We need 400 of these a year: the slow shaft of a gear reducer, which delivers 5,200 N m at 132 rpm and 9,400 N m for ten seconds at starts. Taking x from midway between the bearings, a wheel with a 125 mm bore sits from x −64 to 47, with a 32 × 18 × 100 key and 34.5 kN at its teeth. Taper roller bearings of 120 mm bore have their inner faces at x ±70.5 and outer ends at ±108.5, and a loose 6.5 mm ring fills the space between wheel and bearing on the negative side. A lip seal for a 110 mm track lies from x −125 to −137, in dusty air. The machine's coupling has a 95 mm bore, is 170 mm long, stops at x −151, has a 25 × 14 × 160 key and is drawn on with an M24 screw.

It carries no teeth, so it needs strength through the section and not a carburized skin: 42CrMo4 bar, quenched and tempered, then turned and ground. Only the seal track is induction-hardened, against dust under the lip.

The diameters fall both ways from a 134 mm collar at x 47 to 70.5, which stops the wheel on one face and a bearing on the other. Everything else slides on from the coupling end, as far as the 125.09 mm wheel seat: the 120.02 mm journal, 110 mm track and 95 mm end each clear the part that goes further in. A lead-in 5.5 mm long opens the seal lip. The coupling's keyway is 9 mm deep and leaves an 86 mm circle, which sees 42 MPa of shear, and 75 MPa at a start.

CAD program (CadQuery, mm):

```python
"""Output shaft. It lies along z, which is the brief's x, with the same zero and direction."""

import math
import cadquery as cq

CUP_X = 108.5  # the cups' backs
BEARING_BORE, BEARING_WIDTH = 120, 38  # 32024, 242 kN
JOURNAL_FIT = 0.02
WHEEL_FIT = 0.09
HUB_2 = (-64, 47)
SEAL_BORE = 110  # DIN 3760
OUTPUT_D, OUTPUT_L, OUTPUT_FIT, NECK_OUT = 95, 170, 0.025, -151  # m6
SEAT_2 = 125
# width, height, length, depth, x, shaft_d
KEY_OUT = (25, 14, 160, 9, NECK_OUT - OUTPUT_L / 2, OUTPUT_D)
KEY_2 = (32, 18, 100, 11, sum(HUB_2) / 2, SEAT_2)
CENTRE_BORE, CENTRE_CORE, CENTRE_MOUTH, CENTRE_THREAD, CENTRE_DEPTH = 24, 21, 34, 50, 63
CHAMFER = 1
ROOT_R = 1
KEYWAY_R = 0.5
CENTRE_D = 8
KEY_FIT = 0.03


def cone_x(width):
    """Where a bearing's cone meets its shoulder."""
    return CUP_X - width


JOURNAL_OUT = BEARING_BORE + JOURNAL_FIT
SHAFT_END = CUP_X + 0.5
TRACK_END = -112
COLLAR_OUT = 134
LEAD = (CHAMFER, CHAMFER)
SHAFT_START = NECK_OUT - OUTPUT_L
# d, end, lead
STEPS = [
    (OUTPUT_D + OUTPUT_FIT, NECK_OUT, LEAD),
    (SEAL_BORE, TRACK_END, (2, 5.5)),
    (JOURNAL_OUT, HUB_2[0] + 1, LEAD),
    (SEAT_2 + WHEEL_FIT, HUB_2[1], LEAD),
    (COLLAR_OUT, cone_x(BEARING_WIDTH), LEAD),
    (JOURNAL_OUT, SHAFT_END, LEAD),
]


def turned_shaft(start, steps):
    """A stepped shaft, with lead-ins and chamfers on its edges and radii in its corners."""
    radii = [0, *(d / 2 for d, _, _ in steps), 0]
    points, roots = [(0, start)], []
    begin = start
    for (d, end, (depth, length)), before, after in zip(steps, radii, radii[2:]):
        r = d / 2
        points += [(r - depth, begin), (r, begin + length)] if r > before else [(r, begin)]
        points += [(r, end - CHAMFER), (r - CHAMFER, end)] if r > after else [(r, end)]
        roots += [(r, z) for z, other in ((begin, before), (end, after)) if other - r > ROOT_R + CHAMFER]
        begin = end
    points.append((0, begin))
    return (
        cq.Workplane("XZ")
        .polyline(points)
        .close()
        .revolve(360, (0, 0, 0), (0, 1, 0))
        .edges("%CIRCLE")
        .filter(lambda e: any(math.dist((e.radius(), e.Center().z), root) < 0.01 for root in roots))
        .fillet(ROOT_R)
    )


def cone_depth(mouth):
    """Of a 60 degree centre."""
    return mouth * math.cos(math.radians(30))


def centre_cone(mouth, z, direction):
    return cq.Workplane(
        obj=cq.Solid.makeCone(mouth / 2, 0, cone_depth(mouth), cq.Vector(0, 0, z), cq.Vector(0, 0, direction))
    )


part = turned_shaft(SHAFT_START, STEPS)
part = part.cut(centre_cone(CENTRE_D, SHAFT_END, -1)).cut(centre_cone(CENTRE_MOUTH, SHAFT_START, 1))
for d, depth in ((CENTRE_BORE, CENTRE_THREAD), (CENTRE_CORE, CENTRE_DEPTH)):
    part = part.cut(cq.Workplane("XY", origin=(0, 0, SHAFT_START)).circle(d / 2).extrude(depth))

for width, height, length, depth, x, shaft_d in (KEY_OUT, KEY_2):
    # The floor of a keyway on its shaft.
    key_seat = cq.Plane(origin=(shaft_d / 2 - depth, 0, x), xDir=(0, 0, 1), normal=(1, 0, 0))
    keyway = (
        cq.Workplane(key_seat)
        .slot2D(length, width - KEY_FIT)
        .extrude(height)
        .faces("<X")
        .edges()
        .fillet(KEYWAY_R)
    )
    part = part.cut(keyway)

result = part
```
